Needed: 30,000 axles a year for the caster wheel of a small robotic mower. The wheel's plastic hub, 34 mm long with a bore of about 8.3 mm, turns on the axle between two fork cheeks; these have 8.2 mm holes, are each 3 mm thick, and measure 40.8 mm over their outer faces. Bumps load the wheel with up to 100 N, and the axle works in wet grass and must come out for cleaning.

Strength doesn't set the diameter. Over the 38 mm between the cheeks' centres, 100 N in the middle bends an 8 mm pin to 100 × 38 / 4 / 50 = 19 MPa. The 8 mm suits the holes and keeps the mean pressure in the plastic hub low, at 100 / (8 × 34) = 0.4 MPa.

At this volume a headed pin is the cheapest form: soft steel wire, cut, upset and zinc plated. The head, 13 mm across and 2.5 thick, bears on one cheek. At the other end a groove 7 mm in diameter takes a standard E-clip, which comes off with a screwdriver.

The groove begins 41.1 mm from the head, 0.3 mm past the cheek, so the clip never pinches the fork. The shank is 45 mm long, with a chamfer that finds the holes.

The part in FreeCAD (millimetres):

```python
"""Caster pin."""

import FreeCAD as App
import Part
from FreeCAD import Vector

STEM_D = 8
FORK_INSIDE = 17

PIN_HEAD = (13, 2.5)
CLIP_GROOVE = (7, 0.95)  # for an E-clip DIN 6799 7


def headed_pin(length, groove):
    r, rim, high = STEM_D / 2, PIN_HEAD[0] / 2, PIN_HEAD[1]
    head = Part.makeCylinder(rim, high, Vector(0, 0, -high))
    head = head.makeFillet(0.8, [e for e in head.Edges if e.CenterOfMass.z < -high + 0.01])

    stem = Part.makeCylinder(r, length)
    stem = stem.makeChamfer(0.6, [e for e in stem.Edges if e.CenterOfMass.z > length - 0.01])

    ring = Part.makeCylinder(r + 1, CLIP_GROOVE[1], Vector(0, 0, groove))
    ring = ring.cut(Part.makeCylinder(CLIP_GROOVE[0] / 2, length))
    return head.fuse(stem.cut(ring)).removeSplitter()


FORK_OUTSIDE = FORK_INSIDE + 3.5
CASTER_PIN = (2 * FORK_OUTSIDE + 4, 2 * FORK_OUTSIDE + 0.1)


def make_caster_pin():
    return headed_pin(*CASTER_PIN)


result = make_caster_pin()
Part.show(result)
```
